- Covers the left 85 mm of a water chiller's front and top, shows the tank's level and holds the pressure valve.
- Measured in mm from the cabinet's front left floor corner: x right, y back, z up.
- Hood: side face x 85, top z 525; M4 threads at y 16, z 120/332, and z 509, y 90/300/510.
- Base: ledge z 45, 5 mm pegs at x 20/65, y 10; top z 72 from y 24 back.
- Rear panel: inner face y 547.6; M4 screw at x 42.5, z 509.
- Left panel: outer face x 1.5, top edge z 521.8.
- Sight tube: x 42.5, front at y 2; to be read from z 368.5 to 441.5. No 12 mm finger may enter.
- Valve: 18 mm nose at x 42.5, z 299. Up to 0.5 N·m by hand, held by a 2 mm pin that projects 1 mm, 11 from the axis, leftward and 15° up.
- Condenser end plate: front y 60, x 65–85. Warm air behind it must not reach the intake on the right.
- Yearly need: 400.

I fold the column from 1.2 mm DC01 steel, laser cut and powder coated, so front, chamfer and top are one piece.

The level window is a slot 73 high, the whole range to be read, and 9 wide, which stops a 12 mm finger. The valve's hole is 18.5 with a notch 2.3 wide for its pin. The notch takes the knob's torque: 0.5 / 0.011 = 45 N on 2 × 1 mm of edge is 23 MPa, so the valve can't turn with the knob.

On the right a cheek runs back to y 59.5, just short of the condenser's end plate. Without it, the warm air behind that plate would reach the intake. The cheek also takes the two front screws to the hood, and a 24 mm flange along the top takes the other three.

On the left a 10 mm lip hides the side panel's edge. The foot turns in 15 mm to stand on the ledge, with 5.5 mm holes over the pegs. The rear flange has a 5.4 mm hole for a clinch nut, as its inside is out of reach once the cabinet is closed.

The model, in FreeCAD:

```python
"""Column."""

import math

import FreeCAD as App
import Part
from FreeCAD import Vector

UP, LEFT, BACK, FRONT, DOWN = Vector(0, 0, 1), Vector(-1, 0, 0), Vector(0, 1, 0), Vector(0, -1, 0), Vector(0, 0, -1)
XY = App.Placement()
XZ = App.Placement(Vector(), App.Rotation(Vector(1, 0, 0), 90))
YZ = App.Placement(Vector(), App.Rotation(Vector(1, 1, 1), 120))
D, SKIRT, TOP = 550, 45, 525
T = 1.2  # sheet, bent at an inside radius of one thickness
RELIEF = 2.5 * T
NOTCH = 1.5
LIP = 10
SEAM = 24
TOE = 15
SEAM_INSET, TOE_INSET = 16, 10  # their screws and pegs from the bend
REAR = D - 2 * T
FLOOR = 72
M4_CLEAR = 5
CLINCH_M4 = 5.4
COLUMN_W, CHAMFER = 85, 18
COLUMN_TOE = (10, 75)
PEG_HOLE = 5.5
COLUMN_PEGS = [Vector(x, TOE_INSET, SKIRT) for x in (20, 65)]
CORE_FRONT = 60
COLUMN_X = COLUMN_W / 2
LEVEL_Z = 405
LEVEL_SLOT = (73, 9)
VALVE_Z = 299
VALVE_TILT = 15
VALVE = App.Placement(
    Vector(COLUMN_X, 0, VALVE_Z),
    App.Rotation(Vector(1, 0, 0), 90) * App.Rotation(Vector(0, 0, 1), 90 - VALVE_TILT),
)
NOSE_D = 18
KEY_PIN_D = 2
KEY_PIN_R = 11
SCREWS = {
    "column rear": (BACK, [Vector(COLUMN_X, D - T, TOP - SEAM_INSET)]),
    "seam": (LEFT, [Vector(COLUMN_W - T, SEAM_INSET, z) for z in (120, 332)] + [Vector(COLUMN_W - T, y, TOP - SEAM_INSET) for y in (90, 300, 510)]),
}


def seats(group, below=0):
    """The screws of this group, at some depth under their heads."""
    way, points = SCREWS[group]
    return [(point - way * below, way) for point in points]


def rounded(corners):
    """A face from (point, radius) corners; the first and last are sharp."""
    edges = []
    pen = corners[-1][0]
    for i, (point, radius) in enumerate(corners):
        if radius == 0:
            edges.append(Part.LineSegment(pen, point).toShape())
            pen = point
            continue
        u = (corners[i - 1][0] - point).normalize()
        v = (corners[i + 1][0] - point).normalize()
        half = u.getAngle(v) / 2
        start = point + u * (radius / math.tan(half))
        end = point + v * (radius / math.tan(half))
        middle = point + (u + v).normalize() * (radius / math.sin(half) - radius)
        edges.append(Part.LineSegment(pen, start).toShape())
        edges.append(Part.Arc(start, middle, end).toShape())
        pen = end
    return Part.Face(Part.Wire(edges))


def folded(plane, line, start, end):
    """A bent strip: the metal lies left of the line, from start to end across the plane."""
    low = -end if plane is XZ else start
    points = [Vector(x, y, low) for x, y in line]
    lefts = [UP.cross(b - a).normalize() for a, b in zip(points, points[1:])]
    backs = [point + (a + b) * (T / (1 + a.dot(b))) for point, a, b in zip(points, lefts[:1] + lefts, lefts + lefts[-1:])]
    bends = [2 * T if a.cross(b).z > 0 else T for a, b in zip(lefts, lefts[1:])]
    outer = list(zip(points, [0] + bends + [0]))
    inner = list(zip(backs, [0] + [3 * T - radius for radius in bends] + [0]))
    strip = rounded(outer + inner[::-1]).extrude(UP * (end - start))
    return strip.transformed(plane.toMatrix())


def block(x, y, z):
    return Part.makeBox(x[1] - x[0], y[1] - y[0], z[1] - z[0], Vector(x[0], y[0], z[0]))


def drills(places, d=M4_CLEAR):
    return [Part.makeCylinder(d / 2, T, point, way * -1) for point, way in places]


right, shoulder, stop = COLUMN_W - RELIEF, TOP - CHAMFER, 4.5
across_chamfer = App.Placement(Vector(0, 0, shoulder), App.Rotation(Vector(1, 0, 0), -45))
lip = [(0, LIP), (0, 0), (right, 0)]

column = folded(YZ, [(REAR - RELIEF, TOP), (CHAMFER, TOP), (0, shoulder), (0, SKIRT)], RELIEF, right)
column = column.multiFuse([
    folded(YZ, [(CORE_FRONT, TOP), (CHAMFER, TOP), (2, shoulder + 2)], right, COLUMN_W - T - 0.4),
    folded(YZ, [(REAR, TOP - SEAM), (REAR, TOP), (REAR - LIP, TOP)], LIP, right),
    block((right, COLUMN_W), (0, T), (SKIRT, FLOOR + 1 - NOTCH)),
    folded(XY, lip, SKIRT, shoulder - stop),
]).removeSplitter()

# Turns the foot of the front sheet in, to stand on the base's ledge.
column = column.cut(block((COLUMN_TOE[0] - NOTCH, COLUMN_TOE[1] + NOTCH), (0, T), (SKIRT, SKIRT + RELIEF)))
toe = folded(YZ, [(0, SKIRT + LIP), (0, SKIRT), (TOE, SKIRT)], *COLUMN_TOE)

cheek = folded(XY, [(LIP, 0), (COLUMN_W, 0), (COLUMN_W, CORE_FRONT - 0.5)], FLOOR + 1, shoulder - 2)
cheek_top = [
    (RELIEF, shoulder - 2),
    (CORE_FRONT - 0.5, shoulder - 2),
    (CORE_FRONT - 0.5, TOP),
    (CHAMFER, TOP),
    (RELIEF, shoulder + RELIEF),
    (RELIEF, shoulder - 2),
]
cheek_top = Part.Face(Part.makePolygon([Vector(COLUMN_W, y, z) for y, z in cheek_top])).extrude(Vector(-T, 0, 0))

column = column.multiFuse([
    toe,
    folded(across_chamfer, lip, stop, CHAMFER * 2 ** 0.5 - stop),
    folded(XZ, [(right, TOP), (0, TOP), (0, TOP - LIP)], CHAMFER + stop, REAR - RELIEF),
    folded(XZ, [(COLUMN_W, TOP - SEAM), (COLUMN_W, TOP), (LIP, TOP)], CORE_FRONT + NOTCH, REAR - RELIEF),
    cheek,
    cheek_top,
]).removeSplitter()

slot_r = LEVEL_SLOT[1] / 2
slot_low = LEVEL_Z - LEVEL_SLOT[0] / 2 + slot_r
slot_high = LEVEL_Z + LEVEL_SLOT[0] / 2 - slot_r
a, b = Vector(COLUMN_X - slot_r, 0, slot_low), Vector(COLUMN_X + slot_r, 0, slot_low)
c, d = Vector(COLUMN_X + slot_r, 0, slot_high), Vector(COLUMN_X - slot_r, 0, slot_high)
level_slot = Part.Face(Part.Wire([
    Part.Arc(a, Vector(COLUMN_X, 0, slot_low - slot_r), b).toShape(),
    Part.LineSegment(b, c).toShape(),
    Part.Arc(c, Vector(COLUMN_X, 0, slot_high + slot_r), d).toShape(),
    Part.LineSegment(d, a).toShape(),
])).extrude(Vector(0, T, 0))

key_w, key_l = KEY_PIN_D + 0.3, KEY_PIN_D + 2.6
key = Part.makeBox(key_w, key_l, T, Vector(-key_w / 2, KEY_PIN_R - 1 - key_l / 2, -T))

column = column.cut(level_slot)
column = column.cut(drills([(VALVE.Base, FRONT)], NOSE_D + 0.5))
column = column.cut(key.transformed(VALVE.toMatrix()))
column = column.cut(drills([(peg, DOWN) for peg in COLUMN_PEGS], PEG_HOLE))
column = column.cut(drills(seats("seam")))
column = column.cut(drills(seats("column rear", below=T), CLINCH_M4))

result = column.removeSplitter()
Part.show(result)
```
